- Purpose: keeps a small motor in its pod from below when a flying toy lands hard. Worst pull: 8 N downward. In flight the thrust pushes the motor up, away from the cap.
- Datum: the motor's front face, which looks down; heights are from there.
- Motor can: 7 mm across. Its shaft carries a spinning hub, 3.2 mm across, from 1 mm below the face.
- Pod: 10.9 mm across, foot at +1.5 mm. Three barbs at 120 degrees, 2 mm wide and 0.5 mm proud, with their ledges at +4 mm.
- On half of the pods, three struts meet the pod midway between the barbs. Motor leads run in a channel under one of them and must not drop.
- Propeller blades sweep past with their upper edges at -4 mm.
- Goes on by hand and comes off to change a motor.
- 400,000 a year.

A part fitted by hand in this number should click on without a screw. I injection mould it in PP, which stretches over the barbs and springs back.

Three eyes rise from the ring and hook over the barbs. Each is 4.2 mm wide and 0.75 mm thick, with a window 0.3 mm wider than its barb. The windows reach 0.15 mm past the ledges, so every eye drops home. At 8 N each carries 2.7 N on two legs of 0.7 mm², or about 2 MPa. The weakest place is at their feet, where a link 0.8 mm wide and 0.7 mm high ties each leg to the ring. It bends under 1.33 N at 0.8 mm: 1.07 N·mm on 0.065 mm³ is about 16 MPa, and PP yields near 30 MPa, so it holds.

A 6.90 mm seat presses on the can's front end. The nose ends at -3.1 mm, clear of the blades, and its bore leaves at least 0.7 mm round the hub.

Between the eyes three tabs, 2.6 mm wide, reach out to a radius of 7.5 mm under the struts and hold the leads up. With one at every strut, the cap fits in any of three positions. Blades on the tool's core form the eyes, so it needs no slides.

The part in CadQuery (millimetres):

```python
"""Motor cap, the way up it is used. The motor's front face lies at z = 15, so take 15 off each z to get the brief's heights."""

import math
import cadquery as cq

MOTOR_D = 7
MOTOR_Z = 15
GAP = 0.2  # between mouldings that nest
DUCT_Z = 10
POD_D = 10.9
POD_FOOT = 16.5
SEAT_D = MOTOR_D - 0.1
BARB_W = 2
BARB_Z = 19
CAP_NOSE_Z, CAP_PART_Z, EYE_W, EYE_T, EYE_BAR = 11.9, 15.3, 4.2, 0.75, 1.1
EYE_Z = BARB_Z + 0.15  # each eye rises this far, so that it always drops over its barb
TAB_R, TAB_W = 7.5, 2.6  # the cap's tabs keep the leads in the struts
HUB_D = 3.2


def slope(degrees):
    return math.tan(math.radians(degrees))


def oblong(x0, x1, width, r=0, grow=0):
    """A rectangle astride the x axis, with round corners if r is given, moved outward by grow."""
    sketch = cq.Sketch().push([((x0 + x1) / 2, 0)]).rect(x1 - x0 + 2 * grow, width + 2 * grow).reset()
    return sketch.vertices().fillet(r + grow).reset() if r else sketch


def prism(x0, x1, width, z0, z1, draft, r=0):
    """The oblong at z0, drawn to z1; it narrows that way by the draft, and widens if the draft is negative."""
    start = oblong(x0, x1, width, r)
    end = oblong(x0, x1, width, r, -abs(z1 - z0) * slope(draft))
    return (
        cq.Workplane("XY", origin=(0, 0, z0))
        .placeSketch(start, end.moved(cq.Location(cq.Vector(0, 0, z1 - z0))))
        .loft(ruled=True)
    )


def turned(profile):
    """A profile of (r, z) revolved about z."""
    return (
        cq.Workplane("XZ")
        .polyline(profile)
        .close()
        .revolve(360, (0, 0, 0), (0, 1, 0))
        .rotate((0, 0, 0), (0, 0, 1), 33)
    )


def thrice(shape, start=0):
    a, b, c = [shape.rotate((0, 0, 0), (0, 0, 1), start + 120 * k) for k in range(3)]
    return a.union(b).union(c)


def cap_form():
    r, rim, inner = MOTOR_D / 2, POD_FOOT - GAP, POD_D / 2 + 0.05
    return (
        turned([(0, CAP_NOSE_Z - 1), (inner, CAP_NOSE_Z - 1), (inner - 0.3, rim), (r + 0.3, rim), (SEAT_D / 2, rim - 0.3), (SEAT_D / 2, MOTOR_Z), (0, MOTOR_Z)])
        .union(thrice(prism(r + 1, TAB_R, TAB_W, rim, CAP_PART_Z - 1, -2, 0.5)))
        .union(thrice(prism(r + 0.8, inner + 0.3, EYE_W - 0.2, rim - 0.3, CAP_PART_Z - 1, -1), 60))
        .union(thrice(prism(inner + 0.1, inner + 0.1 + EYE_T, EYE_W, EYE_Z + EYE_BAR, CAP_PART_Z - 1, -0.6), 60))
    )


def cap_room():
    r, bore = MOTOR_D / 2, HUB_D / 2 + 0.6
    return (
        turned([(0, DUCT_Z), (0, MOTOR_Z + 1), (bore, MOTOR_Z + 1), (bore + 0.2, CAP_NOSE_Z), (r - 0.2, CAP_NOSE_Z), (r, MOTOR_Z - 1.3), (r + 1, MOTOR_Z - 0.8), (r + 1.3, CAP_PART_Z), (12, CAP_PART_Z), (12, DUCT_Z)])
        .union(thrice(prism(POD_D / 2 - 0.15, POD_D / 2 + 2, BARB_W + 0.3, EYE_Z, CAP_PART_Z - 1, -1), 60))  # the eyes
    )


form = cap_form()
room = cap_room()

result = form.cut(room)
```
